A robot's silicone face tears most easily at the corners of its mouth, where the opening jaw pulls. This part is cast into the skin there to take that pull.

- The skin is soft silicone, 3.5 mm thick. The part lies midway through it and must not show on either face.
- The mouth is a slit 1.5 mm wide that ends in a round hole of 1 mm radius. The hole runs straight back into the head, but the skin there slants back toward the cheek at about 41°. Datum: the hole's centre, x out toward the cheek. Nothing may stick out into hole or slit.
- Silicone has to flow through the part and lock it in, since glue hardly holds in silicone.
- In the mould it is tacked to two pins, 1.5 mm thick, at x = -2.5, 3.7 mm above and below the slit's line.
- It must bend and stretch a little with the lip.
- Two in each head, so 100 a year.

A tear would start at the end of the slit and run toward the cheek, so the reinforcement goes round that end as a horseshoe.

It is cut from open polyester mesh, 0.5 mm thick. The silicone runs through the weave and holds it without glue, and 1.5 mm of silicone covers it on each side.

The inner edge has a radius of 2.5 mm round the 1 mm hole, which leaves 1.5 mm of soft silicone above and below it, so no thread shows or scratches there. Toward the cheek the slant of the skin brings the edge nearer: 2.5 x cos 41° = 1.89 mm from the hole's axis at mid-thickness, and 0.25 x sin 41° = 0.16 mm less at one face of the mesh, which leaves 0.7 mm. The outside is 11 mm wide, so the band is 3 mm wide all round. The legs run 5 mm back along the lips, above and below the slit, and pass over the mould's pins halfway along, with 3.7 - 0.75 - 2.5 = 0.45 mm of mesh to spare on the side of the slit. Their ends are rounded by 1 mm, so that no sharp corner starts a tear of its own.

The slant sets the inner width of 5 mm. A width of 3.8 mm would leave 0.9 mm above and below the hole, but only 1.9 x cos 41° - 0.16 - 1 = 0.3 mm toward the cheek. That is too little for a mesh that is tacked down by hand: a small slip toward the slit would bare its threads in the hole.

Laser cutting needs no die for 100 a year, and it melts the cut threads together.

CAD program (OpenSCAD, mm):

```openscad
// Mouth mesh.

$fn = 96;

PATCH_T = 0.5;
MOUTH_MESH = [5, 11, 5];  // width inside and outside, length of the legs
FILLET_R = 1;

// Slot along x, centred on the origin
module slot(center_to_center, height) {
    hull()
        for (x = [-1, 1] * center_to_center / 2)
            translate([x, 0])
                circle(d = height);
}

module mouth_mesh_outline() {
    inside = MOUTH_MESH[0];
    outside = MOUTH_MESH[1];
    legs = MOUTH_MESH[2];

    // Round the ends of the legs
    offset(r = FILLET_R) offset(delta = -FILLET_R)
        intersection() {
            translate([-outside / 2, 0])
                difference() {
                    slot(outside, outside);
                    slot(outside, inside);
                }
            translate([-legs, -outside])
                square(2 * outside);
        }
}

linear_extrude(PATCH_T)
    mouth_mesh_outline();
```
